- If a robot's base axis overruns, this part, fixed under the turning turret, strikes a lever on the base and drives it against a crushable stop.
- Turret: ductile iron, flat underside (datum), with a boss 68 mm wide that can be bored up to 60 mm deep from below.
- Lever: its flank stands from 17 to 51 mm below the datum. The floor of its pocket is also at 51 mm and must not be touched.
- Load: up to about 180 kN sideways, from either direction, in a rare full-speed overrun. The part must never snap off.
- In normal work it only pushes the lever over gently, near either end of the axis's travel.
- Spatter and damp on whatever stands out.
- 400 a year, one per robot.

This is a short cantilever under a heavy blow. The lever's force acts about 33 mm below the turret, so the root sees 180 × 0.033 = 5.9 kN m. A 40 mm pin has a section modulus of 6,280 mm³, which gives about 940 MPa.

That calls for 42CrMo4, hardened and tempered to 40 HRC, with a yield point of roughly 1,100 MPa. It is left no harder, so that a worse blow bends the pin before it breaks.

The pin is 107 mm long. 57 mm sit in the turret, and 50 mm stand out and end 1 mm above the pocket's floor, so nearly the whole flank of the lever is met. The boss keeps 14 mm of iron on each side.

It is one diameter, turned and then ground to 40.04 mm for a press fit in a 40 mm bore. Both ends have a 2 mm chamfer to start it. The end that stands out is painted.

The bore is blind, and a plain pin would have nothing to let the air out. In a bore 57 mm deep the air would be squeezed into the ring round the pin's chamfer, to about 280 bar if none leaked, and push back with some 35 kN. So a flat 0.5 mm deep is ground along the pin for 60 mm from its upper end, and its last 3 mm stay open below the turret. The flat is set facing the turret's axis, where it costs the root almost no strength.

The model, in FreeCAD:

```python
"""Stop pin. Tempered to 40 HRC, so that it bends before it breaks.

z runs up from the robot's floor; the turret's underside, the datum, lies at z = 315.
"""

import FreeCAD as App
import Part
from FreeCAD import Vector

PRESS = 0.04
STOP_PIN = (40, 265, 372)
VENT_FLAT = (0.5, 60)  # lets the air out of the blind bore: depth, length from the upper end

d, a, b = STOP_PIN[0] + PRESS, *STOP_PIN[1:]
lead = 2

pin = Part.makeCylinder(d / 2, b - a, Vector(0, 0, a))
pin = pin.makeChamfer(lead, [e for e in pin.Edges if isinstance(e.Curve, Part.Circle)])

# The flat faces the turret's axis, which lies toward -x: away from the sides that the lever strikes
flat = Part.makeBox(10, 20, VENT_FLAT[1] + 1, Vector(VENT_FLAT[0] - d / 2 - 10, -10, b - VENT_FLAT[1]))
pin = pin.cut(flat)

result = pin
Part.show(result)
```
